Under a sample table runs a steel channel, open downward and 21 mm wide inside. This piece joins the channel to an adjustable foot and clamps a post that stands on top. Take the underside of the channel's web as zero. The channel's sides reach down to 31 mm below. The post's M8 stud comes down through the web to 9 mm below. The bench is 41 mm below, and the top of the foot's plate 35 mm below at the shortest setting, with an M8 stud 20 mm long standing up from it, threaded but for its lowest 2 mm. A 4 mm locknut goes on that stud. The foot should wind out by at least 5 mm, under a load of up to 100 N. We build 120 a year.

Both neighbours bring an M8 stud on the same axis, so the simplest joint is a long nut: 303 stainless hexagon bar, 13 mm across flats, tapped M8 right through. A through thread is easier to tap than two blind ones and can't trap chips.

The length is 29 mm. That leaves 6 mm above the foot's plate: 4 for the locknut and 2 for the plain foot of the stud. The post's stud fills the top 9 mm and the foot's stud the bottom 14, so 6 mm stays free between them. Wound out by 6 mm, the foot still has 8 mm of thread, one full diameter.

The hexagon leaves 2.5 mm of wall at the flats, a seat under the web, and 3 mm of room beside the corners. The ends are chamfered 0.5 mm, inside and at the corners, so the studs and the socket start easily.

A 14 mm round would have 3 mm of wall, but it couldn't be tightened against the web: it is smooth, and the piece ends 2 mm inside the channel, where neither hand nor spanner gets a hold. A 13 mm socket, about 18 mm across, turns the hexagon from below before the foot goes in, with 1.5 mm to spare on each side.

The part in build123d (millimetres):

```python
"""Leg. z = 0 is the bench; the underside of the channel's web is at z = 41."""

from build123d import *

FRAME_T = 2
LEAD_IN = 0.5
CROSS_TOP = 43
LEG_BOTTOM = 12
CUT = Mode.SUBTRACT


def revolved(outline, mode=Mode.ADD):
    """Turns an outline of (r, z) about z; a corner's third number is its radius."""
    with BuildSketch(Plane.XZ) as section:
        Polygon(*(corner[:2] for corner in outline), align=None)
        for corner in outline:
            if len(corner) == 3 and corner[2]:
                fillet(section.vertices().sort_by_distance((*corner[:2], 0))[0], corner[2])
    revolve(section.sketch, Axis.Z, mode=mode)


def turned(start, steps, edge=LEAD_IN):
    """Diameters one after another up z, each as (d, z of its end), with the outer corners chamfered."""
    outline, sizes = [(0, start)], [0, *(d for d, _ in steps), 0]
    for (d, end), before, after in zip(steps, sizes, sizes[2:]):
        low, high = (edge if d - other > 2.5 * edge else 0 for other in (before, after))
        outline += [(d / 2 - low, start), (d / 2, start + low), (d / 2, end - high), (d / 2 - high, end)]
        start = end
    revolved(list(dict.fromkeys([*outline, (0, start)])))


def bored(start, steps, edge=LEAD_IN):
    """A bore right through, as turned() gives its diameters, with both mouths chamfered."""
    outline = [(0, start), (steps[0][0] / 2 + edge, start)]
    levels = [start + edge, *(end for _, end in steps[:-1]), steps[-1][1] - edge]
    for (d, _), low, high in zip(steps, levels, levels[1:]):
        outline += [(d / 2, low), (d / 2, high)]
    revolved(list(dict.fromkeys([*outline, (steps[-1][0] / 2 + edge, steps[-1][1]), (0, steps[-1][1])])), CUT)


def hexagon(flats, low, high, mode=Mode.ADD):
    with BuildSketch(Plane.XY.offset(low)) as section:
        RegularPolygon(flats / 2, 6, major_radius=False)
    extrude(section.sketch, amount=high - low, mode=mode)


with BuildPart() as leg:
    turned(LEG_BOTTOM, [(16, CROSS_TOP - FRAME_T)], 2 * LEAD_IN)  # leaves a chamfer of LEAD_IN on the hexagon's corners
    hexagon(13, LEG_BOTTOM, CROSS_TOP - FRAME_T, Mode.INTERSECT)  # for a socket from below
    bored(LEG_BOTTOM, [(8, CROSS_TOP - FRAME_T)])

result = leg.part
```
